- **Job:** main plate of a carriage that pushes steel beams along a line. It stands upright on four rail blocks.
- **Datum:** the middle between the two rails, at the carriage's middle.
- **Blocks:** centres 120 mm to each side, 58 mm above and below. Each is 112 mm long and 70 mm high, with four M8 threads, 50 x 50 mm.
- **Top:** a 20 mm deck with the drive is bolted on, its underside 150 mm above the datum. It must come off.
- **Front:** two upright 15 mm steel plates join on for good, 78 mm to each side. So does a level 15 mm plate between them, its underside 5 mm above the datum.
- **Load:** the push acts far in front of the drive and twists the carriage: 5.2 kN in or out at each block, 15 kN at peak.
- **Quantity:** 12 a year.

Welding the front plates on will pull this plate out of flat, and rail blocks need a flat seat. So it starts as 25 mm S355, laser cut to 360 x 263 mm, and the block seats are milled to 22 mm after welding. The upper edge is milled in the same set-up, down to 260 mm and square to the seats. Left as cut, it could be 0.3 mm out of square over its 22 mm, and the drive's pinion would lean 0.4 mm over its 30 mm wide teeth.

A land 45 mm high stays between the two seats, 3 mm proud. It rests on the upper edges of the lower blocks, so the carriage's weight doesn't hang on screw friction. It stops 1 mm short of the upper blocks, because it can't fit both rows at once. Four 6.6 mm holes in the land hold the plate down for milling. The inner two end 1.7 mm below the level front plate, so that one is welded to the saddle from above only.

Sixteen 9 mm holes take the blocks' M8 screws. At peak each carries 15 / 4 = 3.8 kN, which is modest for M8. Four of the heads, 33 and 83 mm above the datum, lie only 3 mm outside the upright front plates, where a usual fillet weld takes about 5 mm. Welded right through, these screws wouldn't seat. So the outer welds are left out for 20 mm at each of these heads, from 23 to 43 mm and from 73 to 93 mm above the datum. The inner welds need no such gaps. The model has no welds in it, so a note there gives the gaps.

The deck is held by six M12 screws in the upper edge, 64 mm apart, in blind threads 23 mm deep.

The model, in FreeCAD:

```python
"""Carriage saddle. The land between its two milled seats rests on the lower blocks; four holes in it hold the plate for milling.
The brief's datum is at x = 0, z = 750; y = 0 is the face on the blocks, and the front is toward -y"""

import FreeCAD as App
import Part
from FreeCAD import Vector

CLEAR = {3: 3.4, 4: 4.5, 5: 5.5, 6: 6.6, 8: 9, 10: 11, 12: 13.5, 16: 17.5}  # clearance holes, ISO 273 medium
PITCH = {3: 0.5, 4: 0.7, 5: 0.8, 6: 1, 8: 1.25, 10: 1.5, 12: 1.75, 16: 2, 20: 2.5}
FEED_Z = 750
RAIL_35 = (34, 29, 25, 8, 12, 55, 70, 112, 50)
FEED_RAIL_Z = 58  # the rails, above and below the datum
CARRIAGE_L = 360
CARRIAGE_BLOCKS = 240
DECK_Z = 900
SADDLE_UNDER = 640
SADDLE_PLATE = 25
SADDLE_T = 22
DECK_SCREWS = [64 * (k - 2.5) for k in range(6)]
DOWN, FRONT, REAR = Vector(0, 0, -1), Vector(0, -1, 0), Vector(0, 1, 0)


def block(x, y, z):
    """A box between two values on each axis; a single size is centred."""
    spans = [sorted(s) if isinstance(s, tuple) else (-s / 2, s / 2) for s in (x, y, z)]
    return Part.makeBox(*(b - a for a, b in spans), Vector(*(a for a, b in spans)))


def drill(shape, d, way, depth, points):
    """Holes that enter at the points and go along way."""
    return shape.cut([Part.makeCylinder(d / 2, depth, Vector(*p), way) for p in points])


def grid(dx, dy, x=0, y=0):
    return [(x + i * dx / 2, y + j * dy / 2) for i in (-1, 1) for j in (-1, 1)]


def blind_tapped(shape, d, way, depth, points):
    """Threads so deep, with the tap drill three pitches deeper."""
    shape = drill(shape, d, way, depth, points)
    return drill(shape, round(d - PITCH[d] - 0.01, 1), way, depth + 3 * PITCH[d], points)


def block_screws(spots, size):
    return [p for x, y in spots for p in grid(size[8], size[8], x, y)]


# The front plates' outer welds are left out for 20 mm at the screws at x = -95 and 95, z = 783 and 833, so that the heads can seat
SADDLE_SCREWS = block_screws(grid(CARRIAGE_BLOCKS, 2 * FEED_RAIL_Z, 0, FEED_Z), RAIL_35)
SADDLE_LAND, SADDLE_HOLDS = (FEED_Z - FEED_RAIL_Z + RAIL_35[6] / 2, FEED_Z + FEED_RAIL_Z - RAIL_35[6] / 2 - 1), (-150, -50, 50, 150)


def saddle_blank():
    """At its finished height; the laser cuts it 3 mm higher, for milling the upper edge."""
    return block(CARRIAGE_L, (-SADDLE_T, SADDLE_PLATE - SADDLE_T), (SADDLE_UNDER, DECK_Z))


saddle = saddle_blank()
for seat in ((SADDLE_UNDER, SADDLE_LAND[0]), (SADDLE_LAND[1], DECK_Z)):
    saddle = saddle.cut(block(CARRIAGE_L, (0, SADDLE_PLATE - SADDLE_T), seat))
saddle = drill(saddle, CLEAR[6], REAR, SADDLE_PLATE, [(x, -SADDLE_T, FEED_Z) for x in SADDLE_HOLDS])
saddle = drill(saddle, CLEAR[8], FRONT, SADDLE_T, [(x, 0, z) for x, z in SADDLE_SCREWS])
saddle = blind_tapped(saddle, 12, DOWN, 23, [(x, -SADDLE_T / 2, DECK_Z) for x in DECK_SCREWS])

result = saddle.removeSplitter()
Part.show(result)
```
